Six supports hold the inner cover sheet of an outdoor electrical panel, so 360,000 a year are needed: two at mid-height and two near the top on the side walls, and two on the floor. With the wall or floor surface and the cover's back plane as datum, each takes an M5 screw 15 mm from the surface; the mid-height walls have two 4.1 mm holes 25.5 mm behind the plane, 13.4 apart, the upper supports rest edgewise on wall dimples 5 and 14 mm behind it, and the floor pair stand 40 mm apart with a 5.5 mm rivet head midway. A 50 N push on the cover may fall on one support, the floor pair also share a 190 N downward pull from the floor, and the inside stays sheltered but damp, at -25 to 40 °C.

One angle of 1.5 mm galvanised steel does for all six places, so a single progressive die serves the 360,000 a year. The rivet holes are idle in the four that are spot welded.

- **Leg:** 34 mm long, it passes the rivet holes by 8.5 mm and spans both locating dimples.
- **Flange:** 24 mm, with the screw 15 mm out.
- **Thread:** a collar drawn 1.4 mm to the rear gives M5 2.9 mm of thread, more than three turns, and leaves the front flat for the cover. The bare sheet would give less than two.
- **Width:** 28 mm, which leaves 12 mm between the floor pair for the rivet head.
- **Strength:** the leg is weakest across its rivet holes. With the whole 50 N on one bracket, that is 50 × 14.25 / (19.8 × 1.5² / 6) = 96 MPa. The floor's pull also bends the floor pair's legs, to be tested.

The part in build123d (millimetres):

```python
"""Bracket."""

from build123d import *

T = 1.5  # steel sheet, and its inside bend radius
COLLAR_H = 1.4  # tapped collars
RIVET_Y = -75.5
RIVET_PITCH = 13.4
BRACKET_W, BRACKET_LEG, BRACKET_FLANGE, BRACKET_SCREW = 28, 34, 24, 15
DECK = 22
RIB_H = 19
BRANCH_H = 58
MAIN_H = RIB_H + BRANCH_H
FRONT_Y = -(T + DECK + MAIN_H + 0.5)  # back of the dead front
UP = (Align.CENTER, Align.CENTER, Align.MIN)


def folded(plane, points, length, t=T):
    """Sheet folded along a centre line, extruded from the plane."""
    with BuildPart() as part:
        with BuildSketch(plane):
            with BuildLine():
                FilletPolyline(*points, radius=1.5 * t)
            trace(line_width=t)
        extrude(amount=length, dir=plane.z_dir)
    return part.part


def collar(thread):
    """A tapped collar, drawn up from the sheet under z = 0."""
    Cylinder((thread + T) / 2, COLLAR_H, align=UP)
    Cylinder(thread / 2, 2 * T, mode=Mode.SUBTRACT)


with BuildPart() as bracket:
    add(folded(Plane.XY.offset(-BRACKET_W / 2), [(T / 2, BRACKET_LEG), (T / 2, T / 2), (BRACKET_FLANGE, T / 2)], BRACKET_W))
    with Locations(Plane((BRACKET_SCREW, T, 0), z_dir=(0, 1, 0))):
        collar(5)
    with BuildSketch(Plane.YZ):
        with Locations((RIVET_Y - FRONT_Y, 0)), GridLocations(0, RIVET_PITCH, 1, 2):
            Circle(2.05)
    extrude(amount=T, mode=Mode.SUBTRACT)

result = bracket.part
```
